Please design the lid for the service opening in the left wall of the load port's lift housing. It comes off when someone has to reach the lift motor or the grease points, and otherwise keeps the lift's dust out of the room.

Measured from the port plate's front face (depth) and the unit's lowest edge (height), the opening runs from depth 30 to 126 and height 112 to 590. M3 threads sit in the wall at depths 21 and 135, at heights 126, 351 and 576. The wall is flat from depth 4 to 149 and begins at height 102. An outer cover hangs 5.8 mm outside the wall, so lid and screw heads must fit in that gap.

A fan holds the housing at most 60 Pa below the room. Indoors, 10 to 40 °C. We need 300 a year.

The gap of 5.8 mm decides the form: a flat plate on the outside of the wall, with low button-head screws. With 1.5 mm of sheet and heads 1.65 mm high, 2.65 mm stays free to the cover.

The load is small. The fan's 60 Pa on 0.096 x 0.478 m gives 2.8 N, and it presses the lid onto its seat. The plate therefore needs no folded edges, and laser cutting alone makes it. It is 5052-H32 aluminium, anodised.

At 130 x 496 mm it laps the opening by 17 mm along the sides and 9 mm at the ends. The wide laps carry the six 3.4 mm holes, whose centres lie 8 mm from the lid's edge and 9 mm from the opening. The corners are rounded to 6 mm, because the lid is handled at each service.

The model, in OpenSCAD:

```openscad
// Service hatch.

$fn = 96;

CLEAR_M3 = 3.4;
SHEET = 1.5;
CORNER = 6;
HATCH = [[-155, -25], [103, 599]];  // y and z ranges
HATCH_SCREWS = grid(both(57, -90), row(3, 225, 351));

function both(size, about = 0) = [about - size, about + size];

function grid(us, vs) = [for (u = us) for (v = vs) [u, v]];

function row(count, pitch, about = 0) =
    [for (k = [0 : count - 1]) about + (k - (count - 1) / 2) * pitch];

module block(xs, ys) {
    translate([xs[0], ys[0]])
        square([xs[1] - xs[0], ys[1] - ys[0]]);
}

module drilled(places, d) {
    for (p = places)
        translate(p)
            circle(d = d);
}

// The outline is drawn in y and z: z is the height, and y = -12 - depth, as y counts
// from the port plate's rear face, 12 behind its front face.
// x = 0 is the wall's outer face, and the sheet lies outside it, toward minus x.
translate([-SHEET, 0, 0])
    rotate([90, 0, 90])
        linear_extrude(height = SHEET)
            difference() {
                offset(r = CORNER)
                    offset(delta = -CORNER)
                        block(HATCH[0], HATCH[1]);
                drilled(HATCH_SCREWS, CLEAR_M3);
            }
```
